- One sheet of a servo motor's stator core, stacked about 33 mm high. Twelve teeth face a ten-pole rotor; the field alternates at up to 500 Hz.
- Datum: shaft axis, x and y across the motor.
- Rotor: 24 mm diameter, 0.3 mm radial air gap.
- Each tooth carries 62 turns of 0.25 mm wire over 0.15 mm film, wound by a needle through the slot.
- Moulding compound surrounds the core inside a 40 mm square and needs at least 1.2 mm.
- Clamping tubes, 4.4 mm diameter, at (-16.7, 16.7) and (16.7, -16.7), with 1 mm of compound round them.
- M4 screw heads, 7 mm diameter, at (16.26, 16.26) and (-16.26, -16.26), outside the compound.
- Insulator pegs, 1.48 mm diameter, press in at radius 18.8 mm, 135° and 315°.
- An earth pin, 1.6 mm diameter, passes freely at (-11.3, 16.4); its 1.75 mm collar must bite into the last six sheets.
- 11.28 million a year.

At 500 Hz thick sheet would waste power in eddy currents, so I take 0.35 mm silicon steel. A progressive die pierces, half-shears and blanks it.

The outline is 37.3 mm across flats, which leaves 1.35 mm for the compound. Two corners are cut round the tubes and two are recessed for the screw heads.

The bore is 24.6 mm. Teeth are 3.4 mm wide. Behind the slots at the flats 1.9 mm of iron remains, more than the 1.7 mm that half a tooth's flux needs. Slot mouths are 1.5 mm wide to admit the needle.

Peg holes are 1.4 mm, so the pegs are 0.08 mm tight. They sit in the corners beside the tubes, away from the main flux. The earth hole is 1.7 mm, which clears the pin and grips its collar.

Four half-sheared pegs, 1.2 mm across and 0.2 mm high, lock each sheet into the next without glue or welding.

CAD program (FreeCAD, mm):

```python
"""Lamination."""

import math

import FreeCAD as App
import Part
from FreeCAD import Vector

FRAME = 40
CORNER_R = 2
HALF = FRAME / 2
RECESS, RECESS_R, RECESS_LEAN, EDGE_R = 12.4, 3.8, 0.2, 0.5  # clears the head of an ISO 4762 M4 screw
BOLT_AT = 16.7
TEETH = 12
LAMINATION_T = 0.35
PITCH = 360 / TEETH
SKIN, BORE_D = 1.35, 24.6
CORE_HALF, CORE_BOLT_CUT = HALF - SKIN, 13.2
TOOTH_W, SHOE_R, YOKE_R, SLOT_MOUTH, SLOT_CORNER = 3.4, 13, 16.2, 1.5, 0.2
INTERLOCK_R, INTERLOCK_D, INTERLOCK_H, INTERLOCK_ANGLES = 19, 1.2, 0.2, (60, 150, 240, 330)
PEG_R = 18.8
PEG_ANGLES = (135, 315)
PEG_HOLE_D = 1.4
EARTH_AT = (-11.3, 16.4)
EARTH_WAY_D = 1.7


def turned(x, y, angle):
    a = math.radians(angle)
    return x * math.cos(a) - y * math.sin(a), x * math.sin(a) + y * math.cos(a)


def circle_of(radius, angles):
    return [turned(radius, 0, a) for a in angles]


def twice(corners):
    """These corners, and the same half a turn on."""
    return [*corners, *((-x, -y, r) for x, y, r in corners)]


def outline(corners):
    """A face through corners (x, y, radius)."""
    points = [Vector(x, y, 0) for x, y, _ in corners]
    starts, ends, arcs = [], [], []
    for i, point in enumerate(points):
        radius = corners[i][2]
        if not radius:
            starts.append(point)
            ends.append(point)
            arcs.append(None)
            continue
        back = (points[i - 1] - point).normalize()
        ahead = (points[(i + 1) % len(points)] - point).normalize()
        half_angle = back.getAngle(ahead) / 2
        setback = radius / math.tan(half_angle)
        start, end = point + back * setback, point + ahead * setback
        middle = point + (back + ahead).normalize() * (radius / math.sin(half_angle) - radius)
        starts.append(start)
        ends.append(end)
        arcs.append(Part.Arc(start, middle, end).toShape())
    edges = []
    for i, arc in enumerate(arcs):
        edges.append(Part.LineSegment(ends[i - 1], starts[i]).toShape())
        if arc:
            edges.append(arc)
    return Part.Face(Part.Wire(edges))


def body_corners(inset=0):
    """One full corner and one recessed corner of the body's section."""
    half, recess = HALF - inset, RECESS - inset
    return [(half, -half, CORNER_R), (half, recess, EDGE_R), (recess, recess, RECESS_R + inset), (recess - RECESS_LEAN, half, EDGE_R)]


def core_corners():
    cut = [(CORE_BOLT_CUT, -CORE_HALF, EDGE_R), (CORE_BOLT_CUT, -CORE_BOLT_CUT, BOLT_AT - CORE_BOLT_CUT), (CORE_HALF, -CORE_BOLT_CUT, EDGE_R)]
    return twice(cut + body_corners(SKIN)[1:])


INTERLOCKS = circle_of(INTERLOCK_R, INTERLOCK_ANGLES)


def slot_corners(ledge=0, corner=SLOT_CORNER):
    """A slot about +x, from inside the bore; ledge makes it shallower at shoe and yoke."""
    half, mouth, shoe, yoke = PITCH / 2, SLOT_MOUTH / 2, SHOE_R + ledge, YOKE_R - ledge
    lip = (shoe - mouth * math.sin(math.radians(half))) / math.cos(math.radians(half))
    side = [(BORE_D / 2 - 1, mouth, 0), (lip, mouth, corner), *((*turned(r, -TOOTH_W / 2, half), corner) for r in (shoe, yoke))]
    return [*((x, -y, r) for x, y, r in side), (yoke / math.cos(math.radians(half)), 0, 0), *side[::-1]]


def make_lamination():
    up = Vector(0, 0, LAMINATION_T)
    slot = outline(slot_corners()).extrude(up)
    lamination = outline(core_corners()).extrude(up)
    lamination = lamination.cut(Part.makeCylinder(BORE_D / 2, LAMINATION_T))
    cuts = [slot.rotated(Vector(0, 0, 0), Vector(0, 0, 1), i * PITCH) for i in range(TEETH)]
    cuts += [Part.makeCylinder(PEG_HOLE_D / 2, LAMINATION_T, Vector(x, y, 0)) for x, y in circle_of(PEG_R, PEG_ANGLES)]
    cuts.append(Part.makeCylinder(EARTH_WAY_D / 2, LAMINATION_T, Vector(*EARTH_AT, 0)))
    lamination = lamination.cut(cuts)
    # half-sheared pegs lock each sheet into the next
    pegs = [Part.makeCylinder(INTERLOCK_D / 2, LAMINATION_T + INTERLOCK_H, Vector(x, y, 0)) for x, y in INTERLOCKS]
    dents = [Part.makeCylinder(INTERLOCK_D / 2, INTERLOCK_H, Vector(x, y, 0)) for x, y in INTERLOCKS]
    return lamination.fuse(pegs).removeSplitter().cut(dents).removeSplitter()


result = make_lamination()
Part.show(result)
```
